Please design the piece that joins a cabinet's frame to its levelling foot. There is one at each corner, 160 a year.

Heights are from the floor, with the foot at mid-setting. Above is a mild-steel corner plate, 4 mm thick, with its underside at 96 mm. It has a 17 mm hole on the leg's axis, closed from above by a frame tube. Below is the bought foot: an M12 stud that ends at 76 mm, with a hexagon whose top is at 26 mm, and a lock nut 6 mm thick. The foot must adjust by 10 mm either way.

The axis lies 12 mm inside the cabinet's side face, and the leg must not stand out from it.

The cabinet weighs 230 kg empty, and 264 kg with 17 kg of etchant in each of its two tanks. It may rock on two legs, which puts 1,295 N on each. When it is dragged, add 390 N sideways at the floor. Acid may drip here.

The foot's travel sets the length. Hexagon, lock nut and 10 mm of adjustment take 26 + 6 + 10 = 42 mm, so the leg runs from there to the plate at 96: 54 mm.

It is turned from S235 bar, because it is welded to a mild-steel plate and coated with the frame. A spigot 16.7 mm in diameter centres it in the plate's hole. At 3 mm long, it stays clear of the tube above.

Only the lowest 24 mm is tapped M12. With the foot screwed out by 10 mm, the stud still fills that whole thread. Above it the bore is 13 mm, so the stud passes freely when the foot is screwed in.

The outside diameter of 22 mm stays 1 mm within the side face. Dragging with the foot fully out bends the root by 390 × 106 = 41 N·m. On a 22 x 13 mm ring that is 45 MPa, and the weight adds 5. S235 yields at 235.

The part in build123d (millimetres):

```python
"""Leg. z = 0 is its lower end, 42 mm above the floor."""

from build123d import *

Z = Vector(0, 0, 1)
LEG_D = 22
LEG_L = 54
LEG_THREAD_L, LEG_SPIGOT, LEG_SPIGOT_L = 24, 17, 3
FOOT_STUD = 12


def boss(d, at, way, length, mode=Mode.ADD):
    with Locations(Plane(at, z_dir=way)):
        Cylinder(d / 2, length, align=(Align.CENTER, Align.CENTER, Align.MIN), mode=mode)


def bore(d, at, way, depth):
    boss(d, at, way, depth, Mode.SUBTRACT)


def outline_on(plane, corners):
    """A sketch of corners (u, v), or (u, v, radius) where the corner is round."""
    with BuildSketch(plane, mode=Mode.PRIVATE) as outline:
        Polygon(*[c[:2] for c in corners], align=None)
        for u, v, radius in (c for c in corners if len(c) == 3):
            fillet(outline.vertices().sort_by_distance((u, v, 0))[0], radius)
    return outline.sketch


def turned(*profile, mode=Mode.ADD):
    """Revolves an outline of radius and z about the z axis."""
    revolve(outline_on(Plane.XZ, profile), Axis.Z, mode=mode)


outer, stud, spigot, top = LEG_D / 2, FOOT_STUD / 2, LEG_SPIGOT / 2 - 0.15, LEG_L + LEG_SPIGOT_L
with BuildPart() as piece:
    turned((stud, 0), (outer - 1.5, 0), (outer, 1.5), (outer, LEG_L), (spigot, LEG_L), (spigot, top - 0.5), (spigot - 0.5, top), (stud, top))
    bore(FOOT_STUD + 1, (0, 0, LEG_THREAD_L), Z, LEG_L)

result = piece.part
```
